- Job: carry a small guide wheel under a steering spindle, from one side.
- Datum: the centre of the spindle flange's underside; x sideways, z up. The flange is 90 mm across, and the part is welded under it.
- The wheel is 560 mm across and 135 mm wide. Its middle lies on the spindle's axis and its axle at z -346.
- The stub axle's collar bears at x 150. Behind it is a 24 mm shank, 64 mm long, for a washer and nut that need 33 mm.
- A slotted plate at flange level locks the angle, with an M16 bolt at x 90.
- Load: 1,000 N up at the wheel; allow as much sideways at the tread.
- Stones and mud.
- 4 a year.

The wheel needs one arm over its top and down its side, so I bend a single flat bar, 50 x 30 mm, once. A welded corner would sit where bending is high. The inside of the bend has a 45 mm radius, one and a half times the thickness, which S235 takes.

The level limb is 30 mm deep and clears the tyre by 36 mm. The upright limb's inner face is at x 150, where the collar bears. A 24.5 mm hole takes the shank, and the bar runs on 40 mm below it. A 17.5 mm hole at x 90 takes the locking bolt.

The upward load bends the upright limb with 165 N m, or 43 MPa across the axle hole. A side load of 1,000 N at the tread tells most at the locking bolt's hole, 611 mm above it. With the upward load's 90 N m, that is 701,000 / 4,875 = 144 MPa, which S235 still carries.

CAD program (CadQuery, mm):

```python
"""Guide leg. Here y is up, the brief's z, and the origin lies 79 mm above the brief's datum."""

import cadquery as cq

CLEAR = {4: 4.5, 5: 5.5, 6: 6.6, 8: 9, 10: 11, 12: 13.5, 16: 17.5, 20: 21, 24: 24.5}
HEAD_SLEEVE = (60, 130)
SPINDLE_FLANGE = (90, 14)
QUADRANT_R = 90
LEG, LEG_OFFSET, LEG_DROP, LEG_R = (30, 50), 150, 425, 60

LEG_TOP = -HEAD_SLEEVE[1] / 2 - SPINDLE_FLANGE[1] - LEG[0] / 2


def make_guide_leg():
    top, under = LEG_TOP + LEG[0] / 2, LEG_TOP - LEG[0] / 2
    inside, outside = LEG_OFFSET, LEG_OFFSET + LEG[0]
    end = -LEG_DROP - 40
    bend_x, bend_y = LEG_OFFSET + LEG[0] / 2 - LEG_R, LEG_TOP - LEG_R

    leg = (
        cq.Workplane("XY")
        .moveTo(-35, top)
        .lineTo(bend_x, top)
        .tangentArcPoint((outside, bend_y), relative=False)
        .lineTo(outside, end)
        .lineTo(inside, end)
        .lineTo(inside, bend_y)
        .tangentArcPoint((bend_x, under), relative=False)
        .lineTo(-35, under)
        .close()
        .extrude(LEG[1] / 2, both=True)
    )
    foot_hole = (
        cq.Workplane("YZ", origin=(LEG_OFFSET, -LEG_DROP, 0))
        .circle(CLEAR[24] / 2)
        .extrude(LEG[0])
    )
    quadrant_hole = (
        cq.Workplane("XZ", origin=(QUADRANT_R, top, 0))
        .circle(CLEAR[16] / 2)
        .extrude(LEG[0])
    )
    return leg.cut(foot_hole).cut(quadrant_hole)


result = make_guide_leg()
```
